A torsion spring closes a car's throttle, and something must keep its coil from rubbing on the aluminium boss inside it. That is this part. Heights are in mm above the flat face of the lever that turns with the shaft.

The shaft is 9.97 in diameter. Round it hangs the fixed boss, 19 in diameter, whose end is 1.7 above the lever. The spring is of 1.4 wire; its lowest coil is centred 1.95 up and its top coil about 18.5 up. Its mean radius is 13.5 shut and 13.1 with the throttle open. The body's flange lies 20.1 up. The part may turn with the lever through its 85 degrees. Expect −40 to 120 °C, and little or no grease. 100,000 a year.

Steel wire rubbing dry wants a plastic, and 120 °C wants a strong one: PA6-GF30, injection moulded, with a straight pull along the axis.

The shape is a sleeve on a thin flange. The sleeve stands round the boss with 0.4 to 0.7 mm to spare and rises to 19 mm, past the middle of the top coil but short of the body's flange. Its outside is 11.8 mm in radius at the foot. The open spring shrinks to 12.4 mm inside, so 0.6 mm is left and the coil never grips.

The flange is 1.2 mm thick, which passes under the boss with 0.5 mm clear. It reaches out to 17 mm, so the lowest coil rests on plastic and not on the lever. The bore, 10.4 mm, turns freely on the shaft. Both walls of the sleeve taper towards the top for draft.

The model, in CadQuery:

```python
"""Inner guide."""

import cadquery as cq

GUIDE_FLOOR = 1.2
INNER_GUIDE = [(5.2, 0), (17, 0), (17, GUIDE_FLOOR), (11.8, GUIDE_FLOOR), (11.5, 19), (10.2, 19), (9.9, GUIDE_FLOOR), (5.2, GUIDE_FLOOR)]  # (r, z)


def ring(radius):
    """Picks the circular edge of the given radius."""
    return lambda e: e.geomType() == "CIRCLE" and abs(e.radius() - radius) < 1e-3


result = (
    cq.Workplane("XZ")
    .polyline(INNER_GUIDE)
    .close()
    .revolve(360, (0, 0, 0), (0, 1, 0))
    .edges().filter(ring(11.8)).fillet(0.5)
    .edges().filter(ring(9.9)).fillet(0.3)
)
```
